Along each side of a scrubber's brush deck hangs a lift-off door with a rubber splash blade. Your part is the backbone of that door.

Datum: the middle of the blade's lower edge, which touches the floor. The blade is 466 mm long, 56 mm high and 3 mm thick. It is held on the outer face by five M4 screws at 0, ±107 and ±214 mm along, 42 mm up, under a 2 mm strap. On the inner face lies a flat sheet guard, held by two M4 screws at -74 and +134 mm, 52 mm up. Two hanging plates, each 4 mm thick, meet the inner face at -105 and +165 mm, from 47 mm up.

Expect a 100 N outward knock at one end, water, detergent, and hands on the edges. The same part serves both sides of the machine. 2,000 a year.

Everything meets this part on two flat faces, so it stays a flat strip: S235, 4 mm thick, laser cut and tapped, then powder coated with the welded hanging plates. Four millimetres gives the M4 screws nearly six threads without nuts.

It is as long as the blade, 466 mm, and 36 mm high. The lower edge lies 26 mm above the floor, so that much rubber can flex freely. The upper edge, at 62 mm, gives each hanging plate 15 mm of height to weld to. The strap's screw holes end 3 mm below those welds.

The worst knock bends the end beyond the hanging plate. At the screw hole 107 mm from the middle, 100 N × 126 mm acts on (36 - 4) × 4² / 6 = 85 mm³. That is 148 MPa, below the steel's 235 MPa even without help from the strap.

Its edges are broken on both faces, because staff lift the door by hand.

The model, in CadQuery:

```python
"""Blade carrier, drawn flat: x along the blade, y up. The origin lies 20 mm below the middle of the blade's lower edge."""

import cadquery as cq

LUG_T = 4
DECK_RAISED = 20
DECK_X = 345
GUARD_SCREW = (104, 72)
BLADE_X = (82, 548)
BLADE_Z = (DECK_RAISED, 76)
BLADE_SCREWS = [107 * k for k in range(-2, 3)]
BLADE_SCREW_Z = 62

GUARD_SCREWS = [(s * GUARD_SCREW[0], GUARD_SCREW[1]) for s in (-1, 1)]
BLADE_LONG, BLADE_MIDDLE = BLADE_X[1] - BLADE_X[0], sum(BLADE_X) / 2
low = BLADE_SCREW_Z - 16
high = BLADE_Z[1] + 6
thick = LUG_T
bore = 4
more = [(DECK_X - BLADE_MIDDLE + u, v) for u, v in GUARD_SCREWS]
radius = 2

piece = (
    cq.Workplane("XY")
    .center(0, (low + high) / 2)
    .rect(BLADE_LONG, high - low)
    .extrude(thick)
    .edges("|Z")
    .fillet(radius)
    .faces(">Z")
    .workplane(origin=(0, 0, 0))
    .pushPoints([*((x, BLADE_SCREW_Z) for x in BLADE_SCREWS), *more])
    .hole(bore)
)

result = piece
```
